Inside a robot's roll axis, which turns 190° each way, a torch cable up to 30 mm thick must be kept apart from five leads of 6, 6, 5, 5 and 3.5 mm. The piece turns with the forearm in a sleeve of 44 mm bore; from that sleeve's rear end, its front end is clamped by a hose clip 194 to 203 mm forward, a fixed guard with an 81 mm hole stands 6.5 mm to the rear and must lift off over it, and a cover plate's outer face lies at 43 mm, where a grommet in its 54 mm hole seals round a 50 mm end. Behind the sleeve the leads must wind on and off side by side, where their loose loop can take up 75 mm of travel, and 400 sets are built a year.

A long bore with a side channel and a drum would need mould draft that a 44 mm sleeve has no room for. At 400 a year the piece is printed in PA12.

The front is 43.7 mm in diameter. A 33 mm torch way lies 3.8 mm off centre with 1.5 mm walls, which frees a channel more than 7 mm deep on the other side. There the leads lie without twisting.

Behind the sleeve stands a drum of 74 mm. With a 6 mm lead on it, 190° winds off π × 80 × 190/360 = 133 mm, so the loop moves 66 mm. The other way takes more: 297° of lead lies on the drum at mid-range, so after 63° the leads climb onto their own first turn, at 92 mm. That winds on π × (80 × 63 + 92 × 127)/360 = 146 mm, and the loop moves 73 mm of its 75. On a drum of 78 mm it would move 76 mm, 1 mm more than it can. But round 74 mm the guard's hole leaves 3.5 mm, and the 3.5 mm lead, which lies in front, could slip through. So the front 3.5 mm of the drum, under that lead, measure 78 mm, and the hole leaves 1.5 mm. The thin lead winds on π × (81.5 × 63 + 88.5 × 127)/360 = 143 mm there, and its loop moves 71 mm. The drum is 25.5 mm wide, the sum of the five leads, and a gap in its wall lets them in. Three ribs carry it. A shoulder rests on the sleeve's end, and a 50 mm spigot enters the cover plate. The torch way is rounded at both ends, with 3 mm at the rear.

The model, in CadQuery:

```python
"""Guide tube. z runs to the rear along the roll axis, and the sleeve's rear end lies at z = -49.5."""

import math
import cadquery as cq

WRIST_X = -880  # wrist centre on z
LEAD_IN = 0.5
SQUEEZED = 1.6
SHEET = 3.04
SLEEVE_D = 50
ELBOW_X = (-204, -11)
ROLL_FLANGE_X = (-216, -206)
NECK_WALL = 16
BUNDLE_D = 43.7
TONGUE = 22
TORCH_WAY, TORCH_OFFSET, GUIDE_WALL, CHANNEL_ANGLE = 33, 3.8, 1.5, 58
ROLL_SLEEVE_X, BAND_X, REEL_D, REEL_WALL, REEL_GAP, REEL_SPIGOT = -49.5, -37.5, 74, 3, (-25, 48), 50  # the gap lets the leads out of the drum
REEL_STEP = 78, 3.5  # diameter and width of the drum's front edge: it keeps the thinnest lead from slipping through the guard's hole
NECK_X = ROLL_FLANGE_X[0] - WRIST_X


def polar(r, angle, centre=(0, 0)):
    return centre[0] + r * math.cos(math.radians(angle)), centre[1] + r * math.sin(math.radians(angle))


def disc(d, start, end, centre=(0, 0)):
    """A round bar along z, from start to end."""
    return cq.Workplane("XY", origin=(*centre, start)).circle(d / 2).extrude(end - start)


TORCH_AT, BAND_WIDTH = (0, -TORCH_OFFSET), 25.5
GUIDE_X = WRIST_X + NECK_X - NECK_WALL - TONGUE, ELBOW_X[1] + SQUEEZED + SHEET - 1


def sector(angles, start, end):
    """A wedge between two angles about z that reaches beyond the drum."""
    a, b = angles
    corners = [(0, 0), *[polar(REEL_D, a + (b - a) * k / 2) for k in range(3)]]
    return cq.Workplane("XY", origin=(0, 0, start)).polyline(corners).close().extrude(end - start)


def lead_channel(start, end):
    """The room of the wrist leads, between the torch cable's tube and a bore."""
    return sector((90 - CHANNEL_ANGLE, 90 + CHANNEL_ANGLE), start, end).cut(
        disc(TORCH_WAY + 2 * GUIDE_WALL, start - 1, end + 1, TORCH_AT)
    )


band_end, flare = BAND_X + BAND_WIDTH, 3

foot = disc(SLEEVE_D, ROLL_SLEEVE_X, BAND_X).intersect(sector((200, 340), ROLL_SLEEVE_X, BAND_X))  # stops on the sleeve

drum = (
    cq.Workplane("XY", origin=(0, 0, BAND_X))
    .circle(REEL_D / 2)
    .circle(REEL_D / 2 - REEL_WALL)
    .extrude(BAND_WIDTH)
)
front_edge = (
    cq.Workplane("XY", origin=(0, 0, BAND_X))
    .circle(REEL_STEP[0] / 2)
    .circle((REEL_D - REEL_WALL) / 2)
    .extrude(REEL_STEP[1])
)
drum = drum.union(front_edge).cut(sector(REEL_GAP, BAND_X - 1, band_end + 1))

spigot = disc(REEL_SPIGOT, band_end + 0.5, GUIDE_X[1]).edges("%CIRCLE").chamfer(LEAD_IN)

guide = (
    disc(BUNDLE_D, GUIDE_X[0], ROLL_SLEEVE_X)
    .cut(lead_channel(GUIDE_X[0] - 1, ROLL_SLEEVE_X + 1))
    .union(disc(TORCH_WAY + 2 * GUIDE_WALL, ROLL_SLEEVE_X, GUIDE_X[1], TORCH_AT))
    .union(foot)
    .union(drum)
)
for a in (150, 220, 290):
    spoke = (
        cq.Workplane("XY", origin=(0, 0, BAND_X))
        .box(REEL_D / 2 - 1, REEL_WALL, BAND_WIDTH, centered=(False, True, False))
        .rotate((0, 0, 0), (0, 0, 1), a)
    )
    guide = guide.union(spoke)
guide = guide.union(spigot).cut(disc(TORCH_WAY, GUIDE_X[0] - 1, GUIDE_X[1] + 1, TORCH_AT))

for end, radius in zip(("<Z", ">Z"), (GUIDE_WALL - 0.5, flare)):
    guide = guide.faces(end).edges(cq.selectors.RadiusNthSelector(0)).fillet(radius)

result = guide
```
